We need a pull for the drawer of a laboratory instrument, 600 a year. It stands on top of the drawer's stainless tray.

Take the tray's front edge, at its top surface, as datum. The floor under the handle is 4.5 mm thick in all, sheet plus backing plate, and will be drilled to suit you from below. A removable rack begins 35 mm behind the datum and stands 31 mm high, so fingers must fit between it and the handle. With the drawer shut there is 40 mm free in front of the datum and 100 mm above it. While the instrument runs, its combs dip, and from 7 mm behind the datum they leave only 54 mm above the tray.

Magnets hold the drawer shut. Design for a pull of 20 N towards the user. The tray is wiped with ethanol every day, and spilled reagents are likely, so leave no crevices to clean.

One bent rod has no joints of its own to trap liquid. But under two feet set bare on the tray, spills would creep into the screw holes. So I bed each foot in neutral-cure silicone and smooth what squeezes out to a fillet of about 1 mm all round. I use 6 mm stainless 304, polished, with its feet 79 mm apart and 14 mm behind the tray's edge.

Upright legs there would leave only 18 mm between bar and rack, tight for fingers. So the legs rise straight for 12 mm and then lean forward by 32°, which opens the gap to about 30 mm. The bar's centre is 34.6 mm above the tray and almost over its front edge. All bends have a 9 mm radius, 1.5 times the rod, which bends cold without a mandrel.

Each foot is tapped M3, 8 mm deep, for a screw from below. The tapped foot is the rod's weakest section: 10 N x 34.6 mm on 19.9 mm³ gives 17 MPa, far below the steel's yield of about 200 MPa.

The model, in build123d:

```python
"""Drawer handle.

The origin is on the tray's top surface, midway between the feet and 14 mm
behind the tray's front edge; -Y points to the user and Z up.
"""

import math
from build123d import *

GRIP_D = 6
GRIP_HALF = 39.5
GRIP_R = 9
GRIP_LEG = 12
GRIP_RISE = 12
GRIP_LEAN = 32
GRIP_THREAD = (3, 8)
THREAD_PITCH = {3: 0.5, 4: 0.7, 5: 0.8, 6: 1}
SIDES, CUT = (-1, 1), Mode.SUBTRACT


def mirrored(half):
    return half + [(-p[0], *p[1:]) for p in reversed(half)]


OVER = Rot(180, 0, 0)


def rounds(places, d, start, end, mode=Mode.ADD):
    """A cylinder along the z of each place."""
    with Locations(*[p * Pos(0, 0, (start + end) / 2) for p in places]):
        Cylinder(d / 2, abs(end - start), mode=mode)


def blind_thread(places, d, depth):
    rounds(places, d, 0, -depth, CUT)
    rounds(places, d - THREAD_PITCH[d], 0, -depth - 3 * THREAD_PITCH[d], CUT)


lean = math.radians(GRIP_LEAN)
knee = GRIP_R * math.tan(lean / 2)
reach = knee + GRIP_RISE + GRIP_R
with BuildPart() as handle:
    with BuildLine():
        FilletPolyline(*mirrored([(-GRIP_HALF, 0, 0), (-GRIP_HALF, 0, GRIP_LEG + knee), (-GRIP_HALF, -reach * math.sin(lean), GRIP_LEG + knee + reach * math.cos(lean))]), radius=GRIP_R)
    with BuildSketch(Plane((-GRIP_HALF, 0, 0))):
        Circle(GRIP_D / 2)
    sweep()
    blind_thread([Pos(s * GRIP_HALF, 0) * OVER for s in SIDES], *GRIP_THREAD)  # the feet are bedded in silicone, which keeps spills out of these

result = handle.part
```
